- Supports a robot's 2.2 kg battery in the middle of its base plate.
- Datum: the plate's top face, at the battery's centre.
- Battery: 151 mm long across the robot, 65 mm wide and 94 mm high; the height is within 2 mm.
- Base plate: 3 mm aluminium with a window 160 x 67 mm. Beside each end, 88 mm out, it has a 5.5 mm hole on the centre line, which a hold-down strap shares, and 4.5 mm holes 24 mm to either side.
- Overhead: a deck with its underside 100.5 mm up. The strap and its padding take 8.5 mm above the battery, and payload nuts need another 10 mm.
- Below: the steered wheel's tyre rises to 8 mm below the datum, but stays 50 mm ahead of the centre.
- Loads: the battery's 22 N, and an 80 mm drop of the robot.
- 100 a year.

The heights don't add up with the battery on the plate: 94 + 8.5 + 10 mm is 112.5, and there are 100.5. The battery has to go at least 12 mm down through the window. I sink it 14 mm, which leaves 12 mm for payload nuts.

The tray is one strip of 1.5 mm aluminium, 65 mm wide, with four bends. Flanges lie on top of the plate, so the weight rests on the plate's edge and the screws only locate. The walls stand 153 mm apart and leave the battery 1 mm at each end. Fore and aft the tray is open, because the window's own edges hold the battery there with 1 mm on each side.

The floor has two openings of 50 x 45 mm. The flanges are bent first and the walls second, and the flange holes are drilled after bending. Powder coat finishes it.

The part in FreeCAD (millimetres):

```python
"""Battery tray. Hangs by its flanges, which lie on XY, in the base plate's window; the window's edges hold the battery fore and aft."""

import FreeCAD as App
import Part
from FreeCAD import Vector

THIN, THIN_BEND = 1.5, 1.5  # thickness and inner bend radius
CLEAR = {3: 3.4, 4: 4.5, 5: 5.5, 6: 6.6, 8: 9}  # ISO 273 clearance holes
EDGE_R = 2
SIDES = (-1, 1)
BATTERY_L = 151
BATTERY_W = 65
BATTERY_PLAY = 1
TRAY_DEEP = 14  # sinks it through the base, which leaves 12 under the top deck for a payload's nuts
TRAY_IN = BATTERY_L / 2 + BATTERY_PLAY
TRAY_OUT = 96
TRAY_SCREW_X = 88
TRAY_SCREW_Y = 24
TRAY_OPENING, TRAY_OPENING_X = (50, 45, 8), 40  # length, width and corner of the floor's two openings


def mirrored(half):
    """A whole outline from its right half."""
    return half + [(-x, y) for x, y in reversed(half)]


def bend_edges(shape, points):
    """The edges along Y that pass through the section's points."""
    return [e for e in shape.Edges
            if any(e.CenterOfMass.distanceToPoint(Vector(x, 0, z)) < 0.01 for x, z in points)]


TRAY_SCREWS = mirrored([(TRAY_SCREW_X, s * TRAY_SCREW_Y) for s in SIDES])
STRAP_SCREWS = mirrored([(TRAY_SCREW_X, 0)])

# section of the bent strip, on XZ
top = mirrored([(TRAY_OUT, THIN), (TRAY_IN, THIN), (TRAY_IN, -TRAY_DEEP)])
bottom = mirrored([(TRAY_OUT, 0), (TRAY_IN + THIN, 0), (TRAY_IN + THIN, -TRAY_DEEP - THIN)])
points = [Vector(x, -BATTERY_W / 2, z) for x, z in top + bottom[::-1]]
section = Part.Face(Part.makePolygon(points + points[:1]))
tray = section.extrude(Vector(0, BATTERY_W, 0))

inner = mirrored([(TRAY_IN + THIN, 0), (TRAY_IN, -TRAY_DEEP)])
outer = mirrored([(TRAY_IN, THIN), (TRAY_IN + THIN, -TRAY_DEEP - THIN)])
tray = tray.makeFillet(THIN_BEND, bend_edges(tray, inner))
tray = tray.makeFillet(THIN_BEND + THIN, bend_edges(tray, outer))

# corners of the flanges
ends = [e for e in tray.Edges
        if abs(abs(e.CenterOfMass.x) - TRAY_OUT) < 0.01 and abs(e.Length - THIN) < 0.01]
tray = tray.makeFillet(EDGE_R, ends)

cuts = []
for d, places in ((CLEAR[4], TRAY_SCREWS), (CLEAR[5], STRAP_SCREWS)):
    for x, y in places:
        cuts.append(Part.makeCylinder(d / 2, THIN, Vector(x, y, 0)))

length, width, corner = TRAY_OPENING
for s in SIDES:
    opening = Part.makeBox(length, width, THIN,
                           Vector(s * TRAY_OPENING_X - length / 2, -width / 2, -TRAY_DEEP - THIN))
    upright = [e for e in opening.Edges if abs(e.Length - THIN) < 0.01]
    cuts.append(opening.makeFillet(corner, upright))

result = tray.cut(cuts)
Part.show(result)
```
